Cables leave a robot's joint drive through a 58 mm wide notch in its rear lid, and they flex at every step. This part must take their pull, so that plugs and solder feel none, and wall in the notch's open side.

Measure from the drive's axis and rear face. The aluminium lid is 85 mm across for 4.9 mm, with a 1.5 mm bevel; a 45° cone then leads to the 88 mm housing. Three 7 mm cables leave side by side, 12.4 mm apart, and two of 2.5 mm go to sockets 24.4 mm either side of the middle. All lie against the rear face. A flat cover, 64 mm wide, closes that face with two M2.5 screws, 28 mm either side of the middle and 42.5 mm out towards the cables.

Stay within 60 mm of the axis and 20 mm of the rear face. Volume: 600 a year.

Snap-in slots on a curved block are awkward to mill and easy to print, so I make it in PA12 powder, which also has the give that a snap needs.

The block is a segment 64 mm wide and 16.5 mm long, from the housing out to a radius of 56 mm. It is bonded to the housing over more than 450 mm², and steps in to follow the lid.

Each slot has its cable's own diameter and opens to the rear through a neck of 0.7 diameters: 4.9 mm for a 7 mm jacket. The jacket is pushed in and can't drop out, but a plain bore of its own diameter doesn't squeeze it: it can slide along such a slot and hand the pull on to plugs and solder. So each slot has two ribs round its bore, 1 mm wide, and 0.5 mm high in the thick slots and 0.3 mm in the thin ones. They narrow the bore to 6 mm and 1.9 mm, and so bite into the jacket; a pull on the first print must show that they hold. The thin slots lie 19.5 mm from the middle, which leaves 2.35 mm of web beside the thick ones.

Inside a radius of 50 mm, a pocket 48 mm wide and 7.5 mm deep gives the bare cores room to spread to their sockets. Thread cut in nylon would wear each time the cover comes off, so its screws go into melted-in inserts.

The part in CadQuery (millimetres):

```python
"""Cable comb. Bonded to the drive's housing, it walls in the lid's notch and the cables' cores. Their jackets are pushed into its slots, whose ribs take their pull.
z = 0 is the drive's front mounting face; its rear face is z = -48, and the cables leave toward +y"""

import math
import cadquery as cq

LEG_CABLE = 7
ENCODER_CABLE = 2.5
R, LENGTH, BOARD_Z, LID_R = 44, 48, -41.5, 42.5
BOARD = 1.6
LID_BEVEL = 1.5
OUTLET_X = 12.4
COMB_R, COMB_W, COMB_ROOM, COMB_THIN_X, COMB_NECK = (50, 56), 64, (48, 7.5), 19.5, 0.7  # the comb that grips its cables: room for their cores; a slot's neck, in diameters
RIB_W, RIB_APART, RIB_H = 1, 2.5, {LEG_CABLE: 0.5, ENCODER_CABLE: 0.3}  # two ribs in each slot, which bite into the jacket: width, distance between their middles, height
COVER_SCREWS = [(-28, 42.5), (28, 42.5)]
COVER_INSERT = (3.5, 4)

COMB_SLOTS = {**{k * OUTLET_X: LEG_CABLE for k in (-1, 0, 1)}, **{k * COMB_THIN_X: ENCODER_CABLE for k in (-1, 1)}}


def ribbed(x, depth):
    """The cutter for a slot's bore. It leaves two ribs, in the middle of the curved wall that the slot passes through."""
    r, low = COMB_SLOTS[x] / 2, COMB_SLOTS[x] / 2 - RIB_H[COMB_SLOTS[x]]
    middle = COMB_R[1] - sum(math.sqrt(edge**2 - x**2) for edge in COMB_R) / 2
    points = [(0, 0), (r, 0)]
    for at in (middle - RIB_APART / 2, middle + RIB_APART / 2):
        start, end = at - RIB_W / 2, at + RIB_W / 2
        points += [(r, -start), (low, -start), (low, -end), (r, -end)]
    points += [(r, -depth), (0, -depth)]
    return (
        cq.Workplane("XY", origin=(x, COMB_R[1], r - LENGTH))
        .polyline(points).close()
        .revolve(360, (0, 0), (0, 1))
    )


(inner, outer), (width, depth) = COMB_R, COMB_ROOM
face, rim, lid_r = -LENGTH, BOARD_Z - BOARD, LID_R + 0.2

body = (
    cq.Workplane("XZ")
    .polyline([
        (R + 0.05, BOARD_Z + 10), (outer, BOARD_Z + 10), (outer, face), (lid_r - LID_BEVEL, face), (lid_r, face + LID_BEVEL), (lid_r, rim), (R + 0.05, rim + R - lid_r),
    ])
    .close()
    .revolve(360, (0, 0), (0, 1))
    .intersect(cq.Workplane("XY").box(COMB_W, outer + 1, 3 * LENGTH, centered=(True, False, True)))
)

room = (
    cq.Workplane("XY", origin=(0, 0, face))
    .circle(inner)
    .extrude(depth)
    .intersect(cq.Workplane("XY").box(width, 2 * outer, 3 * LENGTH))
)
body = body.cut(room)

for x, d in COMB_SLOTS.items():
    neck = cq.Workplane("XY", origin=(x, outer - 14, face - d / 2)).box(COMB_NECK * d, 14, d, centered=(True, False, False))
    body = body.cut(neck).cut(ribbed(x, 14))

inserts = (
    cq.Workplane("XY", origin=(0, 0, face))
    .pushPoints(COVER_SCREWS)
    .circle((COVER_INSERT[0] - 0.2) / 2)
    .extrude(COVER_INSERT[1] + 2)
)
result = body.cut(inserts)  # the inserts are melted in
```
